This part keeps an air-driven touch pad in place on the back of a forearm. A separate closure takes the pad's push, so this part only has to stay put.

- Arm: 170 mm round at the wrist and 285 mm at the elbow end, 185 mm further up; girths vary by a tenth. It is pulled on over the hand.
- Datum: x from the wrist edge, y from the middle of the back. The back is an arc of 34 mm radius to 30 degrees each side, then 12 mm flat.
- Pad: 146 x 41 mm, centred at x = 85. It rests on the outside and needs a rim to rest on.
- Its moving film spans x = 16.5 to 153.5 and y = -15 to 12. Fingers under it reach y = 15.4 and must touch the skin.
- Snap pins: 2 mm, at x = 16, 58, 110 and 161 on both sides, 6 mm out along the flats.
- Liner: firm woven cloth, 0.4 mm thick, stitched inside round the window and as wide as the arc and both flats. It faces the window's edge and keeps the snaps in their places.
- Seam: a tape 12 mm wide is sewn over it on the outside and bridges the 0.4 mm between the cloth's edges.
- 20 a year.

It has to stretch over a hand and then stay put on arms of different girth, so I use a slack knit, 0.4 mm thick. It is cut 5 % under the arm: 161.5 mm round at the wrist and 271 mm at the elbow end. That gives a light grip on most arms. On the smallest the knit lies slack and relies on the closure to stay put.

One tapered panel is laser cut flat and closed by a single lengthwise seam on the underside, away from the pad. At 20 a year a cutting die wouldn't pay.

All the fingers share one window, 141 x 34 mm with 4 mm corners. Ten separate openings would leave strips of cloth between the stretches of moving film, only 3 mm wide at most and with no clearance. The single window stays 2 mm clear of the film at the ends, and still leaves the pad a rim of 2.5 mm at the ends and 3.5 mm at the sides, less beside the snaps. Its 34 mm is measured straight across the arm: round the arc, and so in the flat panel, the window is cut 35.6 mm wide. The pin holes are 2.2 mm. Both ends are cut back toward the underside, by 22 degrees at the wrist and 8 at the elbow.

The model, in build123d:

```python
"""Sleeve."""

from functools import cache
from math import cos, radians, sin, tan
from build123d import *

CLOTH = 0.4
SLEEVE_LENGTH = 185
ARM_ENDS = (-5, SLEEVE_LENGTH + 5)  # the arm's form runs on past both edges
WRIST_WIDTH, ELBOW_WIDTH = 62, 96  # of the arm that it fits
WRIST_GIRTH, ELBOW_GIRTH = 170, 285  # of that arm
UNDERSIZE = 0.05
WRIST_SLANT, ELBOW_SLANT = 22, 8  # both ends are cut back toward the underside
BACK_R, BACK_ANGLE = 34, 30  # the arc that the pad lies on
BAND = 12  # the flat strip under each row of snaps
FLANK_ANGLE = 60  # where the flank turns into the underside
SEAM_GAP = 0.4
PAD_MIDDLE = 85
WINDOW_LENGTH, WINDOW_WIDTH, WINDOW_CORNER = 141, 34, 4  # in the cloth, 2 or more clear of the moving film
SNAP_X = (16, 58, 110, 161)
SNAP_RUN = 6  # from the end of the arc, along the band
PIN_HOLE = 2.2
SIDES = (1, -1)


def on_band(x, side, run, lift=0):
    """A place on a snap band, run beyond the arc's end and lift above the sleeve; its z is the band's normal."""
    return Pos(x, 0, -BACK_R) * Rot(-side * BACK_ANGLE, 0, 0) * Pos(0, side * run, BACK_R + lift)


SHOULDER = on_band(0, 1, BAND).position
SNAPS = [on_band(x, side, SNAP_RUN) for side in SIDES for x in SNAP_X]


def in_section(side, run, lift):
    """A place on a snap band, in a section across the arm."""
    return tuple(on_band(0, side, run, lift).position)[1:]


def back_arc(lift):
    """The circular arc from one band to the other, drawn by its tangents."""
    lean = cos(radians(BACK_ANGLE))
    return Edge.make_bezier(in_section(1, 0, lift), (0, (BACK_R + lift) / lean - BACK_R), in_section(-1, 0, lift), weights=[1, lean, 1])


def taper(x, wrist, elbow):
    return wrist + (elbow - wrist) * x / SLEEVE_LENGTH


def on_arc(centre, radius, angle, side=1):
    """The point of an arc in a section whose normal stands at angle from the back of the arm."""
    return side * (centre[0] + radius * sin(radians(angle))), centre[1] + radius * cos(radians(angle))


def flank(x):
    """Centre and radius of the flank at x, which follow from the arm's width."""
    radius = (taper(x, WRIST_WIDTH, ELBOW_WIDTH) / 2 - SHOULDER.Y) / (1 - sin(radians(BACK_ANGLE)))
    return on_arc((SHOULDER.Y, SHOULDER.Z), -radius, BACK_ANGLE), radius


def cut_girth(x):
    return (1 - UNDERSIZE) * taper(x, WRIST_GIRTH, ELBOW_GIRTH)


def belly(x, drop=0):
    """Centre and radius of the arc that, with the flat underside, takes what the back leaves of the cut girth.
    drop lowers the bottom of that arc; this part leaves it at 0."""
    centre, radius = flank(x)
    start = on_arc(centre, radius, FLANK_ANGLE)
    left = cut_girth(x) / 2 - BACK_R * radians(BACK_ANGLE) - BAND - radius * radians(FLANK_ANGLE - BACK_ANGLE)
    radius = (left - start[0]) / (radians(180 - FLANK_ANGLE) - sin(radians(FLANK_ANGLE))) + drop / (1 + cos(radians(FLANK_ANGLE)))
    return on_arc(start, -radius, FLANK_ANGLE), radius


def depth(x):
    return -on_arc(*belly(x), 180)[1]


def arc_points(arc, lift, start, end, side):
    """Both ends and the middle of a stretch of flank or belly, lift above it."""
    centre, radius = arc
    return [on_arc(centre, radius + lift, angle, side) for angle in (start, (start + end) / 2, end)]


@cache
def sleeve_form(lift, drop=0):
    """All that lies within lift of the sleeve's outer face."""
    with BuildPart() as form:
        for x in ARM_ENDS:
            with BuildSketch(Plane.YZ.offset(x)):
                with BuildLine():
                    add(back_arc(lift))
                    for side in SIDES:
                        Line(in_section(side, 0, lift), in_section(side, BAND, lift))
                        ThreePointArc(arc_points(flank(x), lift, BACK_ANGLE, FLANK_ANGLE, side))
                        ThreePointArc(arc_points(belly(x, drop), lift, FLANK_ANGLE, 180, side))
                    Line([arc_points(belly(x, drop), lift, FLANK_ANGLE, 180, side)[-1] for side in SIDES])
                make_face()
        loft(ruled=True)
    return form.part


def between(start=(0, WRIST_SLANT), end=(SLEEVE_LENGTH, -ELBOW_SLANT)):
    """The room between two slanted cuts, each given by its x on the back of the arm and its slant; the sleeve's ends, if left out."""
    top, bottom = 20, -100
    corner = lambda cut, z: (cut[0] - z * tan(radians(cut[1])), z)
    with BuildPart() as room:
        with BuildSketch(Plane.XZ):
            Polygon(corner(start, top), corner(start, bottom), corner(end, bottom), corner(end, top), align=None)
        extrude(amount=80, both=True)
    return room.part


def through(plan):
    """A plan drawn right through the back of the sleeve."""
    with BuildPart() as prism:
        extrude(plan, amount=22, both=True)
    return prism.part


def window_plan():
    """One window for all ten ribs: no cloth lies under a moving film."""
    with BuildSketch() as plan:
        with Locations((PAD_MIDDLE, 0)):
            RectangleRounded(WINDOW_LENGTH, WINDOW_WIDTH, WINDOW_CORNER)
    return plan.sketch


with BuildPart() as sleeve:
    add(sleeve_form(0))
    add(sleeve_form(-CLOTH), mode=Mode.SUBTRACT)
    add(between(), mode=Mode.INTERSECT)
    with Locations((SLEEVE_LENGTH / 2, 0, -depth(SLEEVE_LENGTH))):
        Box(2 * SLEEVE_LENGTH, SEAM_GAP, 2 * depth(SLEEVE_LENGTH) - depth(0), mode=Mode.SUBTRACT)
    add(through(window_plan()), mode=Mode.SUBTRACT)  # the ribs reach the skin here
    with Locations(SNAPS):
        Cylinder(PIN_HOLE / 2, 4, mode=Mode.SUBTRACT)

result = sleeve.part
```
